This is the black front cover of a low robot; 500 a year. A silver shell is fixed over its lower part and leaves the middle open. Heights are from the ground, and angles from the nose about the robot's centre.

It fits behind the shell, whose inner face has a radius of 521, and is held by M5 screws at ±17 degrees, 84 high, on tabs at radius 518. The shell's upper edge is 76 high in the middle, and climbs to 193 between 290 and 346 out on each side. The side covers meet this one 335 ahead of the centre, across a 1 mm gap. It has to serve:

- a depth camera, 146 high, its face 458 ahead of the centre, seeing about 70 x 55 degrees, with four M3 screws, 21 to each side of its lens and 13 above and below; the lens is 13 across and stands 3 proud of the face
- two light strips, 156 long, centred 88 each side and 216 high
- a 19 mm power button in easy reach, sheltered from knocks
- stop button cups, 60 across, at ±37.5 degrees, 131 high

Scanners need a free view above 204 from 190 each side outward. The top cover begins at 238, and this cover must pull off forward without it.

One large skin, 500 times a year, suits thermoforming. I pressure-form 3 mm ABS, so the edges of the power button's recess come out crisp, then rout it, glue the camera's cup in and paint both.

The camera's lens sits 60 mm behind the skin, so it needs a deep pocket. The mouth is 94 x 76 and the back 76 x 62. That flare opens the view to about 76 x 65 degrees, and is also the draft that frees the pocket from its mould. The power button lies in a second recess, 9 mm deep, where a passing knock misses it.

The pocket can't be formed with the skin. It has about 3.3 times the area of its mouth, so 3 mm sheet would thin to some 0.9 mm there, under a third of the 3 mm that carries the camera. So the pocket is a cup of its own, injection-moulded in ABS 3 mm thick. Its flange is glued behind the skin, 8 mm wide round a routed mouth, and ends 192 high, just below the skin's bend. The mouth is routed to the cup's flare. The model shows skin and cup as glued, in one solid, without the glue line.

The skin has a radius of 520.9, a glue line behind the shell. Above 197 it leans back 13 degrees. Outside ±190 it stops at 204 for the scanners. Between them it rises to 236, 2 mm short of the top cover, so it comes off forward alone.

Two slanted windows, 20 mm high, let the lights through. The stop cups pass 60.2 mm holes.

The model, in CadQuery:

```python
"""Fascia, with the camera's cup behind it."""

import math
import cadquery as cq

SIDES = (1, -1)  # left, right
CLEAR = {3: 3.4, 4: 4.5, 5: 5.5, 6: 6.6, 8: 9, 10: 11, 12: 13.5}  # ISO 273 clearance holes


def polar(r, degrees):
    return r * math.cos(math.radians(degrees)), r * math.sin(math.radians(degrees))


BOW_R, HALF_W, CORNER_R = 524, 406, 45
WALL, BOND, SEAM = 3, 0.1, 1  # formed ABS, glue line, gap between covers
SHELL_TOP = 193
SLOT_Z = 204
RIM_Z = 238
BLACK = WALL + BOND
BAND_TOP = RIM_Z - 2
LAP = 15
FASCIA_KNEE, FASCIA_TILT = 197, 13
FASCIA_FOOT, FASCIA_TOP, FASCIA_BEND = 40, 270, 30
FRONT_SEAM = -335
CHIN_Z, SWEEP_X = 76, (290, 346)  # the silver front rises past the stop buttons
SLOT_X = 190  # the lidar slots begin here
LIGHT_X, LIGHT_Z, LIGHT_SLANT = (6, 168), (206, 226), (12, 18)
POCKET_Z, POCKET_MOUTH, POCKET_BACK, POCKET_Y = 146, (94, 76), (76, 62), -461
POCKET_SCREWS, POCKET_EYE = ((21, 0), (0, 13), (-21, 0), (0, -13)), 14
POCKET_FLANGE = 8  # glued behind the skin, round the routed mouth
RECESS_TURN, RECESS_Z, RECESS_MOUTH, RECESS_BACK, RECESS_DEEP = -15, 143, (54, 50), (42, 40), 9
BUTTON_HOLE = 19.25
STOP_TURN = 37.5
STOP_Z = 131
CUP_D = 60
FRONT_SCREW_TURNS = (17, -17)
END_SCREW_Z = 84


def on_bow(turn, z, r=BOW_R):
    """A place on the bow, so many degrees left of the nose: z points out, y up."""
    x, y = polar(1, turn - 90)
    return cq.Location(cq.Plane(origin=(r * x, r * y, z), xDir=(-y, x, 0), normal=(x, y, 0)))


def outline(*corners):
    """A polygon seen from the front, extruded forward from the seam; a third number rounds that corner."""
    wire = cq.Wire.makePolygon([cq.Vector(*c[:2]) for c in corners], close=True)
    for x, y, r in (c for c in corners if len(c) > 2):
        corner = min(wire.Vertices(), key=lambda v: (v.Center() - cq.Vector(x, y)).Length)
        wire = wire.fillet2D(r, [corner])
    prism = cq.Solid.extrudeLinear(wire, [], cq.Vector(0, 0, 250))
    seam = cq.Plane.named("XZ", (0, FRONT_SEAM - SEAM / 2, 0))
    return cq.Workplane(obj=prism.moved(cq.Location(seam)))


def plan(inset, z):
    """The cover's outline at a height, moved in by inset."""
    r, w = BOW_R - inset, HALF_W - inset
    y = math.sqrt(r * r - w * w)
    wire = (
        cq.Workplane()
        .moveTo(-w, -y)
        .threePointArc((0, -r), (w, -y))
        .lineTo(w, y)
        .threePointArc((0, r), (-w, y))
        .close()
        .val()
    )
    return wire.fillet2D(CORNER_R - inset, wire.Vertices()).moved(cq.Location((0, 0, z)))


def skin(wall=0):
    """The solid inside a cover's outer face, or inside its wall."""
    tilt = math.radians(FASCIA_TILT)
    half = tilt / 2
    inset, knee = BLACK + wall, FASCIA_KNEE - wall * math.tan(half)
    r = FASCIA_BEND - wall
    reach, sag = r * math.tan(half), r / math.cos(half) - r

    bend = [
        plan(inset, knee - reach),
        plan(inset + sag * math.cos(half), knee - sag * math.sin(half)),
        plan(inset + reach * math.sin(tilt), knee + reach * math.cos(tilt)),
    ]
    top = plan(
        BLACK + (FASCIA_TOP - FASCIA_KNEE) * math.tan(tilt) + wall * math.cos(tilt),
        FASCIA_TOP - wall * math.sin(tilt),
    )
    upright = cq.Solid.extrudeLinear(
        plan(inset, FASCIA_FOOT), [], cq.Vector(0, 0, knee - reach - FASCIA_FOOT)
    )
    return cq.Workplane(obj=upright.fuse(cq.Solid.makeLoft(bend), cq.Solid.makeLoft([bend[-1], top])))


def hollow(place, mouth, back, deep, wall):
    """A drafted pocket behind a place, grown by wall."""
    low, high = -deep - wall, 15
    sections = []
    for z in (low, high):
        size = [
            m + (m - b) * z / deep + 2 * wall * math.hypot(1, (m - b) / deep / 2)
            for m, b in zip(mouth, back)
        ]
        sections.append(cq.Sketch().rect(*size).vertices().fillet(6 + wall))
    pocket = (
        cq.Workplane(origin=(0, 0, low))
        .placeSketch(sections[0], sections[1].moved(cq.Location((0, 0, high - low))))
        .loft()
        .faces("<Z")
        .edges()
        .fillet(3 + wall)
    )
    return cq.Workplane(obj=pocket.val().moved(place))


def fascia_body(wall=0):
    """The skin, with the power button's recess formed in it."""
    place = on_bow(RECESS_TURN, RECESS_Z, BOW_R - BLACK)
    body = skin(wall).cut(hollow(place, RECESS_MOUTH, RECESS_BACK, RECESS_DEEP, wall))
    bow = body.faces("%CYLINDER").filter(lambda f: len(f.innerWires()) > 0).val()
    return body.newObject(bow.innerWires()[0].Edges()).fillet(WALL + 1.5 - wall)


def camera_cup():
    """Moulded, as thick as the skin; formed sheet would thin to 0.9 in so deep a pocket. Not yet hollowed."""
    back = BOW_R - BLACK - WALL  # of the skin; the flange follows it
    flange = (
        cq.Workplane()
        .rect(*(m + 2 * POCKET_FLANGE for m in POCKET_MOUTH))
        .extrude(-20)
        .edges("|Z")
        .fillet(6 + POCKET_FLANGE)
    )
    return (
        cq.Workplane(obj=flange.val().moved(MOUTH))
        .cut(cq.Workplane().cylinder(600, back - WALL))
        .union(hollow(*CAMERA_HOLLOW, WALL))
        # drawn into the skin, so that the two join in one solid
        .intersect(cq.Workplane().cylinder(600, back + WALL / 2))
    )


def fascia_trim():
    """Seen from the front: down behind the silver chin, up between the lidar slots, with the two light windows."""
    half = [
        (SWEEP_X[0] + 45, CHIN_Z - LAP, 10),
        (SWEEP_X[1] + 30, SHELL_TOP - LAP, 10),
        (BOW_R, SHELL_TOP - LAP),
        (BOW_R, SLOT_Z),
        (SLOT_X, SLOT_Z, 4),
        (SLOT_X, BAND_TOP),
    ]
    trim = outline(*half, *((-c[0], *c[1:]) for c in half[::-1]))
    for s in SIDES:
        trim = trim.cut(
            outline(
                (s * LIGHT_X[0], LIGHT_Z[0], 3.5),
                (s * (LIGHT_X[1] - LIGHT_SLANT[1]), LIGHT_Z[0], 12),
                (s * (LIGHT_X[1] + 4), LIGHT_Z[1], 3.5),
                (s * (LIGHT_X[0] + LIGHT_SLANT[0]), LIGHT_Z[1], 14),
            )
        )
    return trim


def pierce(body, d, places, deep=20):
    drill = cq.Workplane().cylinder(2 * deep, d / 2).val()
    for place in places:
        body = body.cut(cq.Workplane(obj=drill.moved(place)))
    return body


STOP_PLACES = [on_bow(s * STOP_TURN, STOP_Z) for s in SIDES]
FRONT_SCREWS = [on_bow(turn, END_SCREW_Z, BOW_R - BLACK) for turn in FRONT_SCREW_TURNS]
MOUTH = on_bow(0, POCKET_Z, BOW_R - BLACK)
CAMERA_HOLLOW = (MOUTH, POCKET_MOUTH, POCKET_BACK, BOW_R - BLACK + POCKET_Y)
POCKET = on_bow(0, POCKET_Z, -POCKET_Y)
RECESS = on_bow(RECESS_TURN, RECESS_Z, BOW_R - BLACK - RECESS_DEEP)

fascia = (
    fascia_body()
    .cut(fascia_body(WALL))
    .intersect(fascia_trim())
    .union(camera_cup())
    .cut(hollow(*CAMERA_HOLLOW, 0))  # the routed mouth and the cup's inside
)
fascia = pierce(fascia, CUP_D + 2 * BOND, STOP_PLACES)
fascia = pierce(fascia, CLEAR[5], FRONT_SCREWS)
fascia = pierce(fascia, BUTTON_HOLE, [RECESS])
fascia = pierce(fascia, POCKET_EYE, [POCKET])
fascia = pierce(fascia, CLEAR[3], [POCKET * cq.Location((*p, 0)) for p in POCKET_SCREWS])

result = fascia
```
